The plastic wheels of a push-along toy slide on smooth floors and need a gripping tread. Each wheel has a seat 6.7 mm wide, measured from its edge toward the body. The seat is 45.0 mm across at that edge and 45.2 mm at the far one. On both sides stand shoulders 47.6 mm across.

The tread should run at a radius of 24 to 24.5 mm, so that the shoulders stay off the floor. It goes on from the side before the second shoulder is fitted, and must not creep round or work loose. The toy weighs about 0.56 kg and is used indoors by small children, who will pick at the edges. Make 200,000 a year.

Grip comes from a plain band of black EPDM, pressed in a mould. A moulded band can follow the slight taper of the seat and have finished edges.

It is moulded to the seat's 6.7 mm width, and narrows by about 0.15 mm when stretched. The bore is 43.0 mm at one edge and 43.2 mm at the other, 2 mm less than the seat all along. That stretches it by about 5%, which still goes on by hand. The shoulders hold it sideways, so it needs no glue.

A bore only 0.5 mm under the seat would stretch it by about 1%, which is too little to keep it tight. Moulded rubber of this size varies by about ±0.4 mm, which could leave only 0.1 mm of the 0.5 mm, and stretched rubber slackens with time. The band might then creep round or be picked off. Of the 2 mm, at least 1.6 mm is left, a stretch of nearly 4%.

Its free outside diameter is 46.5 mm. Once stretched, the tread lies at a radius of about 24.2 mm, some 0.4 mm above the shoulders. Both outer edges are bevelled, 0.2 mm deep over 0.5 mm of width, which leaves less of a lip for a fingernail.

The model, in FreeCAD:

```python
"""Tyre. z points away from the body, and the edge toward the body lies at z = 2.3."""

import FreeCAD as App
import Part
from FreeCAD import Vector

WHEEL_R = 24
TYRE_FROM, TYRE_WIDTH, TYRE_T = 2.3, 6.7, 1.4
TYRE_STRETCH = 1  # on the radius
TYRE_R = 23.25  # outside, as moulded; on its seat the tread lies at about 24.2


def revolved(profile):
    """A profile of (r, z) revolved about z."""
    points = [Vector(r, 0, z) for r, z in profile]
    face = Part.Face(Part.makePolygon(points + points[:1]))
    return face.revolve(Vector(0, 0, 0), Vector(0, 0, 1), 360)


def make_tyre():
    inner, top = WHEEL_R - TYRE_T - TYRE_STRETCH, TYRE_FROM + TYRE_WIDTH
    return revolved([(inner - 0.1, TYRE_FROM), (TYRE_R - 0.2, TYRE_FROM), (TYRE_R, TYRE_FROM + 0.5), (TYRE_R, top - 0.5), (TYRE_R - 0.2, top), (inner, top)])


result = make_tyre()
Part.show(result)
```
